The toy's left hand is a rigid open hook that a child can turn endlessly at the wrist. You design its front half; a rear half meets it on the seam, which contains the wrist axis. A 2.3 mm tapping screw from the rear half, which reaches 5.6 mm past the seam, enters 6.5 mm outward of that axis and 31.4 mm below the datum, through a locating recess 4.7 mm across and 0.9 mm deep.

The datum is on the wrist axis, at the upper face of the forearm's lowest rib. The forearm is also in two halves, which close round the wrist. That rib is 1.9 mm thick with an 8.3 mm bore. Above it are a 2 mm slot, 17 mm wide, and a second rib from 2 to 5 mm with the same bore and a seat 10.4 mm across for a rubber ring of 1.5 mm cord. Below, a loose cuff with a 12.3 mm hole ends 12.3 mm under the datum.

The hand must stay on under a 90 N pull. 100,000 are needed a year.

The hand needs a swivel that cannot pull out, and since the forearm closes round it, a flange will do. The flange is 11.4 mm across and 1.6 mm thick, with 0.2 mm of play on each side in its slot. At 90 N it bears on 48 mm² all round, which is 1.9 MPa.

The journal is 8 mm in the 8.3 mm bores and runs on to 5 mm above the datum, with the rubber ring round it. Below the forearm it widens to a 12 mm collar, on which the cuff sits. The hook itself starts 0.2 mm under the cuff at the seam and, with the draft, nearly 0.4 mm under it at the front.

Finger and thumb leave a narrow gap between their tips. The shell is moulded in ABS with 1.8 mm walls, and journal and collar are hollow, so no thick section sinks. It pulls straight forward from the seam. A 4.8 mm boss takes the screw's thread, and its 4.4 mm nose locates the rear half. Hand band and knuckle stand 0.6 mm proud.

The part in FreeCAD (millimetres):

```python
"""Left hand front."""

import math

import FreeCAD as App
import Part
from FreeCAD import Vector

WRIST_U, WRIST_W = 2.8, -30.1  # in the forearm's frame: u outward, w up along the arm from the elbow
WALL = 1.8
SKIN_DRAFT = 0.035
END_DRAFT = 0.02
RIB_DRAFT = 0.012
END_PLAY = 0.2
PILOT_D, BOSS_D, PILOT_DEPTH = 1.9, 4.8, 16
NOSE_D, NOSE = 4.4, 0.9
ELBOW_R = 4
FLANGE, FLANGE_RISE = 1.6, 1.7
RING_RIB = FLANGE + 2 * END_PLAY
STUB_END = RING_RIB + 3
CUFF_TOP = -32.3
CUFF_BOTTOM = -42.4
WRIST_COLLAR_R = 6
CLAW_ROWS = [((6.5, -71.8), (-1, -61.5), 10.8), ((14.3, -68), (0.8, -59), 12.3), ((18.9, -58.5), (1.9, -55.7), 13.2), ((18.8, -42), (1.5, -52.6), 13.6),
             ((3.5, -33), (-0.4, -51), 13.2), ((-12.3, -40), (-2.8, -51.7), 10.8), ((-14.6, -51), (-4.3, -54.5), 7.8), ((-12, -58.8), (-4.8, -59), 5.8)]
CLAW_FULLNESS = 2.8  # 2 is an ellipse, 5 nearly square
CLAW_ENDS = [(6.3, 0.15), (4.8, 0.1)]  # (length, share): a round end whose tip keeps that share of the width
WRIST_CUT = [(-30, CUFF_BOTTOM - 0.4), (30, CUFF_BOTTOM - 0.4), (30, -80), (-30, -80)]
HAND_BAND = [(24, -58.5), (16.5, -57.2), (9.3, -56.2), (7.4, -53), (5.9, -47.5), (2.7, -43.6), (-7.7, -43.6), (-10.2, -44.6), (-18, -45.8), (-18, -52.6), (-5, -54.4), (2.9, -58.4), (8.6, -60.4), (24, -64.5)]
KNUCKLE = [(24, -48.3), (14, -49.5), (13, -53), (14, -55), (24, -55.7)]
HAND_SCREWS = [(9.3, -61.5)]
PULL = Vector(0, -1, 0)


def at(u, v, height=0.0):
    """u and v lie in the parting plane, and heights run along the pull."""
    return Vector(u, -height, v)


def beside(points, gap):
    """The points moved outward by gap, with mitred corners."""
    if sum(a[0] * b[1] - b[0] * a[1] for a, b in zip(points, points[1:] + points[:1])) < 0:
        gap = -gap
    moved, count = [], len(points)
    for k, p in enumerate(points):
        legs = [(points[k - 1], p), (p, points[(k + 1) % count])]
        first, last = [Vector(b[1] - a[1], a[0] - b[0], 0).normalize() for a, b in legs]
        step = (first + last) * (gap / max(1 + first.dot(last), 0.3))
        moved.append((p[0] + step.x, p[1] + step.y))
    return moved


def evenly(rows, count):
    """Rows at even steps, on curves that pass through the given ones and never overshoot them."""
    steps = [max(math.dist(a[:2], b[:2]), math.dist(a[2:4], b[2:4]), abs(a[4] - b[4])) for a, b in zip(rows, rows[1:])]
    rates = [[(v - u) / h for u, v in zip(a, b)] for a, b, h in zip(rows, rows[1:], steps)]
    slopes = [rates[0], *([2 * p * q / (p + q) if p * q > 0 else 0 for p, q in zip(a, b)] for a, b in zip(rates, rates[1:])), rates[-1]]
    spaced = []
    for i in range(count):
        s, k = i * sum(steps) / (count - 1), 0
        while k < len(steps) - 1 and s > steps[k]:
            s, k = s - steps[k], k + 1
        t, h = s / steps[k], steps[k]
        spaced.append([(1 + 2 * t) * (1 - t) ** 2 * a + t * (1 - t) ** 2 * h * p + t * t * (3 - 2 * t) * b + t * t * (t - 1) * h * q
                       for a, b, p, q in zip(rows[k], rows[k + 1], slopes[k], slopes[k + 1])])
    return spaced


def grown(grow):
    """The claw's rows (u0, v0, u1, v1, height), moved out by grow, with their ends closed."""
    given = [(Vector(a[0], a[1], 0), Vector(b[0], b[1], 0), height) for a, b, height in CLAW_ROWS]
    rows = []
    for k, (a, b, height) in enumerate(given):
        before, after = given[max(k - 1, 0)], given[min(k + 1, len(given) - 1)]
        chord = (b - a).normalize()
        runs = [after[i] - before[i] for i in (0, 1)]
        reach = [grow * min(run.Length / max(run.cross(chord).Length, 1e-6), 1.7) for run in runs]
        rise = (after[2] - before[2]) / ((runs[0] + runs[1]) * 0.5).cross(chord).Length
        rows.append((a - chord * reach[0], b + chord * reach[1], height + grow * min(math.hypot(1, rise), 1.7)))
    for length, share in CLAW_ENDS:
        a, b, height = rows[0]
        next_a, next_b, next_height = rows[1]
        out = (b - a).cross(Vector(0, 0, 1)).normalize()
        out = out * math.copysign(1, out.dot(a + b - next_a - next_b))
        step = max(out.dot(a + b - next_a - next_b) / 2, 1e-6)
        width = (b - a).Length
        narrowing = min(width - (next_b - next_a).Length, 0) / step / width
        sinking = min(height - next_height, 0) / step / height
        for f in (0.98, 0.92, 0.82, 0.7, 0.55, 0.4, 0.25, 0.1):
            far = (length + grow) * math.sqrt(1 - f * f)
            middle = (a + b) * 0.5 + out * far
            half = (b - a) * (0.5 * (share + (1 - share) * f) / (1 - narrowing * far * (1 - share)))
            rows = [(middle - half, middle + half, height * f / (1 - sinking * far))] + rows
        rows = rows[::-1]
    rows = [(a.x, a.y, b.x, b.y, height) for a, b, height in rows]
    return evenly(rows, 6 + len(given) + 16)


def arch(full):
    """Points of a section, evenly spaced from (-1, 0) over (0, 1) to (1, 0)."""
    points = []
    for k in range(21):
        t = math.pi * k / 20
        radius = (abs(math.cos(t)) ** full + abs(math.sin(t)) ** full) ** (-1 / full)
        points.append((-radius * math.cos(t), radius * math.sin(t)))
    return points


def sections(grow, past):
    """For each row: its middle, the way to one end and the way to the crown."""
    rows, frames = grown(grow), []
    middles = [at((r[0] + r[2]) / 2, (r[1] + r[3]) / 2, -past) for r in rows]
    for k, (u0, v0, u1, v1, height) in enumerate(rows):
        half = (at(u1, v1) - at(u0, v0)) * 0.5
        onward = half.cross(PULL).normalize()
        onward = onward * math.copysign(1, onward.dot(middles[min(k + 1, len(rows) - 1)] - middles[max(k - 1, 0)]))
        up = (PULL + onward * (END_DRAFT * (1 - 2 * k / (len(rows) - 1)))) * (height + past)
        frames.append((middles[k], half, up))
    return frames


def body(grow=0.0):
    """The claw's solid, grown all round, skinned through its sections; it reaches a little past the parting."""
    grid = []
    for middle, half, up in sections(grow, 0.8 - grow / 8):
        lean = min(SKIN_DRAFT * up.Length / half.Length, 0.3)
        grid.append([middle + half * (x * (1 - y * lean)) + up * y for x, y in arch(CLAW_FULLNESS)])
    surface = Part.BSplineSurface()
    surface.approximate(Points=grid, DegMin=3, DegMax=3, Continuity=2, Tolerance=0.04, ParamType="ChordLength")
    skin = surface.toShape()
    # the two long edges at the parting come first, then the arcs at the ends
    edges = sorted(skin.Edges, key=lambda e: -e.CenterOfMass.y)
    chords = [Part.makeLine(e.Vertexes[0].Point, e.Vertexes[-1].Point) for e in edges[2:]]
    ends = [Part.Face(Part.Wire([arc, chord])) for arc, chord in zip(edges[2:], chords)]
    base = Part.Face(Part.Wire([edges[0], chords[0], edges[1], chords[1]]))
    shell = Part.makeShell([skin, *ends, base])
    shell.sewShape()
    return Part.makeSolid(shell)


def block(outline, low=-3.0, high=36.0, grow=0.0, true_at=15.0, draft=RIB_DRAFT):
    """An outline drawn along the pull, true to size at one height and narrower above it."""
    wires = []
    for h in (low, high):
        points = [at(u, v, h) for u, v in beside(outline, grow + (true_at - h) * draft)]
        wires.append(Part.makePolygon(points + points[:1]))
    return Part.makeLoft(wires, True, True)


def post(u, v, d, low, high, draft=0.0):
    """A round pin or hole along the pull, d across at its low end."""
    if draft:
        return Part.makeCone(d / 2, d / 2 + draft * (high - low), high - low, at(u, v, low), PULL)
    return Part.makeCylinder(d / 2, high - low, at(u, v, low), PULL)


def turned(profile, w):
    """A profile of (radius, length) points turned about the wrist's axis, with length 0 at w."""
    points = [Vector(WRIST_U, r, w + s) for r, s in profile]
    return Part.Face(Part.makePolygon(points + points[:1])).revolve(Vector(WRIST_U, 0, w), Vector(0, 0, 1), 360)


def pilot(u, v, mouth, depth=PILOT_DEPTH):
    """The tapered hole for a tapping screw, from the height of its mouth."""
    return post(u, v, PILOT_D, mouth - 0.1, mouth + depth, -RIB_DRAFT)


def spigot(r, w, root):
    """A hollow swivel's outside: journal, flange and the stub for the friction ring; length 0 is the socket's inner face."""
    a, b = END_PLAY, END_PLAY + FLANGE
    return turned([(0, -root), (r, -root), (r, a), (r + FLANGE_RISE, a + 0.05), (r + FLANGE_RISE, b - 0.05), (r, b), (r, STUB_END - 0.4), (r - 0.4, STUB_END), (0, STUB_END)], w)


def hand_bore():
    low = CUFF_BOTTOM - 3.5 - WRIST_W
    return turned([(0, low), (WRIST_COLLAR_R - WALL, low), (WRIST_COLLAR_R - WALL, -4.4), (ELBOW_R - WALL, -4.1), (ELBOW_R - WALL, STUB_END + 0.4), (0, STUB_END + 0.4)], WRIST_W)


def hand():
    collar = turned([(0, CUFF_BOTTOM - 1.4), (WRIST_COLLAR_R, CUFF_BOTTOM - 1.4), (WRIST_COLLAR_R, CUFF_TOP - 0.2), (0, CUFF_TOP)], 0)
    shell = body().common(block(WRIST_CUT))

    # armour plates that stand proud of the skin
    proud = body(0.6)
    for outline in (HAND_BAND, KNUCKLE):
        shell = shell.fuse(proud.common(block(outline)))
    shell = shell.fuse(collar).fuse(spigot(ELBOW_R, WRIST_W, 3.5))

    # the inside, around the screw bosses
    cavity = body(-WALL).common(block(WRIST_CUT, grow=-WALL))
    hollow = cavity
    for u, v in HAND_SCREWS:
        hollow = hollow.cut(post(u, v, BOSS_D, -3, 36, RIB_DRAFT))
    shell = shell.cut(hollow).cut(hand_bore())

    # all that lies on the other side of the parting
    shell = shell.cut(Part.makeBox(600, 100, 600, Vector(-300, 0, -300)))

    # the bosses' ends, which stand past the parting and locate the other half
    for u, v in HAND_SCREWS:
        shell = shell.fuse(post(u, v, NOSE_D, -NOSE, 0))
        # the screw holes stop at the inside of the wall
        shell = shell.cut(cavity.common(pilot(u, v, -NOSE)))
    return shell.removeSplitter()


result = hand()
Part.show(result)
```
